The arm of a ladling robot has a steel tail plate behind its shoulder, 190 mm wide and ending 420 mm from the shoulder's axis, and this part adds weight to it: at least 20 N m about that axis with the arm level. It is fixed to the tail plate's flat face, in a space that begins 232 mm from the axis, where the arm's own body ends, and allows 200 mm of width, 440 mm from the axis and 28 mm of thickness. It swings with the arm at up to 45°/s near people's heads, so it must not work loose; 40 a year.

Weight in a small space means steel. Plain S235 plate, plasma-cut, is the cheapest way to get it, and aluminium of the same size would give under 8 N m.

The pad is 186.5 mm long, 190 wide and 25 thick, which makes 6.9 kg. It runs from 233.5 mm to the tail's end at 420, so its middle lies 327 mm from the axis: 6.9 × 9.81 × 0.327 = 22 N m. The gap of 1.5 mm keeps it off the arm's body.

There are no holes. The pad is welded to the tail plate along its three outer edges, so no screw can work loose. Its outline ends flush with the plate on three sides, and the seam can be dressed there, which leaves no step to catch on. Square edges would leave no groove for the weld, and dressing the seam flush would grind most of it away. So the three outer edges have a chamfer of 5 mm at 45° on the side toward the tail plate; the weld fills this and stays when the seam is dressed.

The model, in CadQuery:

```python
"""Counterweight pad."""

import math
import cadquery as cq

UPPER_ARM = 1200
ARM_BACK = -365
ARM_KNEE = 120
ARM_TAPER = 0.9
ELBOW_R = 80
COVER_INSET = 2.1
TAIL_SEAM = -232
TAIL_LAP = -340
TAIL_END = -420
WELD_GROOVE = 5  # chamfer that the weld fills, so that it stays when the seam is dressed flush


def half_width(s):
    """Half the upper arm's width: parallel up to its knee, then tapering to the elbow's round end."""
    taper = math.radians(ARM_TAPER)
    return (ELBOW_R + (UPPER_ARM - max(s, ARM_KNEE)) * math.sin(taper)) / math.cos(taper)


half = half_width(0) - COVER_INSET

pad = (
    cq.Workplane("XY", origin=(TAIL_END, 0, 0))
    .box(TAIL_SEAM - 1.5 - TAIL_END, 2 * half, TAIL_LAP - ARM_BACK, centered=(False, True, False))
    .faces(">Z")
    .edges("not >X")
    .chamfer(WELD_GROOVE)  # the upper face lies on the tail plate; the edge next to the arm's body isn't welded
)

result = pad
```
